A reducer's gear room needs closing at the rear, and the servo motor needs a seat there. Take the housing's joint face as zero, rearwards positive.

- Housing: 204.965 mm bore, 225 mm outside, twelve M4 threads on a 214 mm circle, a 4 mm clocking dowel between two of them. A bearing ring ends at −9.
- Inside: an end plate of 186 mm diameter turns, ending at 0; gears with 0.5 mm chamfers sweep 183 mm diameter, ending at 10.5; and crank ends reach 13.5.
- Input shaft: 32 mm diameter, ending at 27; a 32 × 47 × 7 lip seal runs on it.
- Motor: 110 mm spigot, 3.5 mm long, four M8 screws on a 130 mm circle. Its rigid shaft enters the input shaft without a coupling, so the seat must be true to the housing's axis. Reaction torque 62 N m in a shock.
- Two M10×1 grease plugs, 8 mm long, with 1 mm washers.
- Grease-tight up to 0.3 bar, removable in a workshop; 2,000 a year.

With no coupling, the motor is only as true as this cover. A spigot with 0.015 mm of play centres it in the housing, and spigot and motor seat are ground in one holding. The dowel only clocks it. The body is ductile iron, sand cast and turned all over.

The motor's face lies at 31 mm, so the motor's 3.5 mm spigot stops 0.5 mm short of the input shaft's end. The boss is 146 mm across, enough for the M8 threads. These are blind, with about 2 mm of iron left below the drill point, so no grease gets out.

Inside, the floor clears the cranks by 1 mm, and the bevelled corner beside it clears the gears by about 2.8 mm. The end wall is 7 mm thick and takes a plug's whole thread. An O-ring groove in the spigot seals the joint. Two M5 threads in the rim push the cover off.

The model, in CadQuery:

```python
"""Rear cover. z runs rearwards along the axis, and the housing's joint face, the brief's zero, lies at z = 80."""

from math import cos, hypot, radians, sin, tan
import cadquery as cq

EDGE = 0.5
LEAD_IN = 1.0
RING_FIT = 0.015  # play of a ground centring spigot
DRILL_POINT = 140
TAP_DRILL = {3: 2.5, 4: 3.3, 5: 4.2, 6: 5.0, 8: 6.8, 12: 10.2}
NOSE_D = 225
NOSE_BACK = 90
HOUSING_BACK = 80  # joint with the cover
REAR_SEAL = (32, 47, 7)
SEAL_LEAD = (0.4, 1.2)
MAIN_BEARING = (175, 205, 16)  # separable; a size that the bearing maker supplies to order
MAIN_BORE_D = MAIN_BEARING[1] - 0.035
SPIGOT_L, COVER_BORE, COVER_CORNER, COVER_INSIDE, COVER_OUTSIDE = 8.5, 192, 5, 94.5, 101.5  # the wall takes a plug's whole thread
DOME_D, BOSS_D, MOTOR_FACE, SEAL_LIP_D = 204, 146, 111, 40
MOTOR_PILOT_D, MOTOR_M, MOTOR_PCD, MOTOR_HOLES = 110, 8, 130, 4  # IEC 60072 flange FF130; ground with the spigot, true to the axis within 0.03
MOTOR_THREAD, MOTOR_DRILLED = 11, 13
PILOT_FLOOR = 103
O_GROOVE_DEPTH = 1.6
O_GROOVE_W = 2.7
O_RING_Z = HOUSING_BACK - 3.5  # the spigot's land goes in ahead of the ring
COVER_SCREWS = 12
COVER_PCD = 214
COVER_CLEAR_D = 4.5
COVER_SINK_D = 7.5
COVER_SINK = 4.5
COVER_DOWEL_ANGLE = 15
CLOCKING_HOLE_D = 4.2
COVER_JACK_M, COVER_JACK_ANGLE = 5, 105  # two screws here push the cover off
PLUG_M = 10
PLUG_R = 82


def polar(radius, angle):
    return radius * cos(radians(angle)), radius * sin(radians(angle))


COVER_POINTS = [polar(COVER_PCD / 2, k * 360 / COVER_SCREWS) for k in range(COVER_SCREWS)]
COVER_DOWEL_POINT = polar(COVER_PCD / 2, COVER_DOWEL_ANGLE)
COVER_JACK_POINTS = [polar(COVER_PCD / 2, COVER_JACK_ANGLE + turn) for turn in (0, 180)]
MOTOR_POINTS = [polar(MOTOR_PCD / 2, (k + 0.5) * 360 / MOTOR_HOLES) for k in range(MOTOR_HOLES)]
PLUG_POINTS = [polar(PLUG_R, angle) for angle in (90, 270)]


def chamfered(corners):
    """An outline of (diameter, z) corners; a third number chamfers that corner, and a fourth makes the chamfer's second leg differ."""
    outline = []
    for k, (d, z, *size) in enumerate(corners):
        if not size:
            outline.append((d, z))
            continue
        for leg, (d2, z2, *_) in ((size[0], corners[k - 1]), (size[-1], corners[(k + 1) % len(corners)])):
            share = leg / hypot((d2 - d) / 2, z2 - z)
            outline.append((d + (d2 - d) * share, z + (z2 - z) * share))
    return outline


def half_section(corners):
    """The sketch of a turned shape, from (diameter, z) corners."""
    return cq.Workplane("XZ").polyline([(d / 2, z) for d, z in chamfered(corners)]).close()


def blind_hole(mouth_d, *steps):
    """A countersunk hole from z = 0 toward +z, in (diameter, depth) steps, that ends in the drill's point."""
    corners, z = [(0, 0), (mouth_d, 0)], (mouth_d - steps[0][0]) / 2
    for d, depth in steps:
        corners += [(d, z), (d, depth)]
        z = depth
    corners.append((0, z + d / 2 / tan(radians(DRILL_POINT / 2))))
    return half_section(corners).revolve(360, (0, 0), (0, 1))


def tapped_hole(size, thread, drilled):
    return blind_hole(size + EDGE, (size, thread), (TAP_DRILL[size], drilled))


SPIGOT_D, SPIGOT_FRONT = MAIN_BORE_D - RING_FIT, HOUSING_BACK - SPIGOT_L
O_GROOVE_D = MAIN_BEARING[1] - 2 * O_GROOVE_DEPTH
REAR_SEAL_Z = PILOT_FLOOR - REAR_SEAL[2]
COVER_SECTION = [
    (COVER_BORE, SPIGOT_FRONT), (SPIGOT_D, SPIGOT_FRONT, EDGE), (SPIGOT_D, HOUSING_BACK), (NOSE_D, HOUSING_BACK),
    (NOSE_D, NOSE_BACK, LEAD_IN), (DOME_D, NOSE_BACK), (DOME_D - 2 * (COVER_OUTSIDE - NOSE_BACK), COVER_OUTSIDE),
    (BOSS_D, COVER_OUTSIDE), (BOSS_D, MOTOR_FACE, EDGE), (MOTOR_PILOT_D, MOTOR_FACE, EDGE), (MOTOR_PILOT_D, PILOT_FLOOR),
    (REAR_SEAL[1], PILOT_FLOOR, *SEAL_LEAD), (REAR_SEAL[1], REAR_SEAL_Z), (SEAL_LIP_D, REAR_SEAL_Z), (SEAL_LIP_D, COVER_INSIDE),
    (COVER_BORE, COVER_INSIDE, COVER_CORNER)]

cover = half_section(COVER_SECTION).revolve(360, (0, 0), (0, 1))

# O-ring groove
o_groove = (
    cq.Workplane("XY", origin=(0, 0, O_RING_Z))
    .circle(NOSE_D / 2)
    .circle(O_GROOVE_D / 2)
    .extrude(O_GROOVE_W / 2, both=True)
)
cover = cover.cut(o_groove)

flange_back = cq.Workplane("XY", origin=(0, 0, NOSE_BACK))
cover = (
    cover.copyWorkplane(flange_back)
    .pushPoints(COVER_POINTS)
    .cboreHole(COVER_CLEAR_D, COVER_SINK_D, COVER_SINK, NOSE_BACK - HOUSING_BACK)
)
cover = (
    cover.copyWorkplane(flange_back)
    .pushPoints([COVER_DOWEL_POINT])
    .cskHole(CLOCKING_HOLE_D, CLOCKING_HOLE_D + EDGE, 90, NOSE_BACK - HOUSING_BACK)
)
# jacking threads
cover = (
    cover.copyWorkplane(flange_back)
    .pushPoints(COVER_JACK_POINTS)
    .cskHole(COVER_JACK_M, COVER_JACK_M + EDGE, 90, NOSE_BACK - HOUSING_BACK)
)

motor_hole = tapped_hole(MOTOR_M, MOTOR_THREAD, MOTOR_DRILLED).rotate((0, 0, 0), (1, 0, 0), 180)
for x, y in MOTOR_POINTS:
    cover = cover.cut(motor_hole.translate((x, y, MOTOR_FACE)))

# grease ports
cover = (
    cover.copyWorkplane(cq.Workplane("XY", origin=(0, 0, COVER_OUTSIDE)))
    .pushPoints(PLUG_POINTS)
    .cskHole(PLUG_M, PLUG_M + EDGE, 90, COVER_OUTSIDE - COVER_INSIDE)
)

result = cover
```
